We need the upright pivot on which a damper actuator swings. Heights are from the top of its steel mounting plate, which is 5 mm thick with an 11 mm hole.

The post may reach 22 mm below that face, with an M10 nut (8.4 mm) and a lock washer (2.2 mm) under the plate. Above it, two plastic ears ride on the pivot. The upper ear is 4.7 mm thick, centred at 62 mm, with a 10.3 mm hole; it takes all the thrust and must be held both up and down. The lower ear is centred at 32 mm with a 14 mm hole, and must let the body rock about 2° either way. An air fitting passes overhead at 79 mm.

Thrust at the upper ear reaches 839 N in a jam. The body must lift off for service with the post left in place. We have no welding. Yearly need: 4,000.

The thrust bends the post with 839 × 62 = 52 N·m at the plate. An M10 thread root would see about 975 MPa, so the thread must not take it. I put an 18 mm hexagon collar on the plate, and the nut clamps it. Above the collar a plain 12 mm shank carries 839 × 57 / 170 = 280 MPa, with a 2 mm radius at its root. Class 10.9 yields at 940 MPa.

Cold heading in two blows forms the collar with little waste, and the thread is rolled. Only the journal and groove are turned. Then the post is hardened and zinc plated.

The shank leaves 1 mm all round in the lower ear, enough for the 2° of rocking. At 59.6 mm it steps down to a 10 mm journal, and the upper ear rests on that shoulder. A groove at 65 mm takes an E-ring that pulls off for service. The stud is 19 mm long, inside the 22 mm of room.

The model, in CadQuery:

```python
"""Post. Pivot post: an M10 stud, a hexagon collar on z = 0, a plain shank, and a journal with the E-ring's groove. All of it"""

import math
import cadquery as cq

BRACKET_T = 5
STEP = 29
BOLT_HEAD_H = 4
BRACKET_Z = BOLT_HEAD_H  # the mounting plate is stepped, and its lower end stands on bolt heads of this height
RAISED_Z = BRACKET_Z + STEP  # underside of the plate's upper end, which carries the post
AXIS_Z = 100  # middle of the upper ear, from the underside of those bolt heads
POST_AT = 169  # from the front of the actuator's body to the post's axis
RIB_DRAFT = math.tan(math.radians(0.6))
BODY_L = 153
EAR_T = 5
POST_SEAT_Z = RAISED_Z + BRACKET_T  # the post's own z starts here, under its collar
STUD_D = 10
STUD_L = 19
POST_CHAMFER = 1
COLLAR_AF, COLLAR_H = 18, 5  # clamped on the bracket, it keeps the bending off the thread
SHANK_D, SHANK_ROOT_R, STUD_ROOT_R, JOURNAL_D, SHOULDER_BREAK = 12, 2, 0.5, 10, 0.2
SHANK_END = AXIS_Z - POST_SEAT_Z - (EAR_T / 2 - (POST_AT - BODY_L - SHANK_D / 2) * RIB_DRAFT)  # the thrust ear rests on this shoulder
E_RING_Z, POST_TOP = 65, 69
E_RING_GROOVE_D = 8
E_RING_T = 1
E_RING_GROOVE_W = E_RING_T + 0.05


def hexagon(across_flats, height):
    """A hexagon with its corners turned off, standing on z = 0."""
    flat, corner = across_flats / 2, across_flats / math.sqrt(3) + 0.1
    drop = (corner - flat) * math.tan(math.radians(30))
    turned_corners = (
        cq.Workplane("XZ")
        .polyline([(0, 0), (flat - 0.05, 0), (corner, drop), (corner, height - drop), (flat - 0.05, height), (0, height)])
        .close()
        .revolve(360, (0, 0), (0, 1))
    )
    return cq.Workplane("XY").polygon(6, 2 * across_flats / math.sqrt(3)).extrude(height).intersect(turned_corners)


stud, shank, journal, groove = STUD_D / 2, SHANK_D / 2, JOURNAL_D / 2, E_RING_GROOVE_D / 2
turned = (
    cq.Workplane("XZ")
    .moveTo(0, -STUD_L)
    .lineTo(stud - POST_CHAMFER, -STUD_L)
    .lineTo(stud, POST_CHAMFER - STUD_L)
    .lineTo(stud, -STUD_ROOT_R)
    .tangentArcPoint((stud + STUD_ROOT_R, 0), relative=False)
    .lineTo(COLLAR_AF / 2 - 0.5, 0)
    .lineTo(COLLAR_AF / 2 - 0.5, COLLAR_H)
    .lineTo(shank + SHANK_ROOT_R, COLLAR_H)
    .tangentArcPoint((shank, COLLAR_H + SHANK_ROOT_R), relative=False)
    .lineTo(shank, SHANK_END - SHOULDER_BREAK)
    .lineTo(shank - SHOULDER_BREAK, SHANK_END)
    .lineTo(journal, SHANK_END)
    .lineTo(journal, E_RING_Z)
    .lineTo(groove, E_RING_Z)
    .lineTo(groove, E_RING_Z + E_RING_GROOVE_W)
    .lineTo(journal, E_RING_Z + E_RING_GROOVE_W)
    .lineTo(journal, POST_TOP - POST_CHAMFER)
    .lineTo(journal - POST_CHAMFER, POST_TOP)
    .lineTo(0, POST_TOP)
    .close()
    .revolve(360, (0, 0), (0, 1))
)
collar = hexagon(COLLAR_AF, COLLAR_H)

result = turned.union(collar)
```
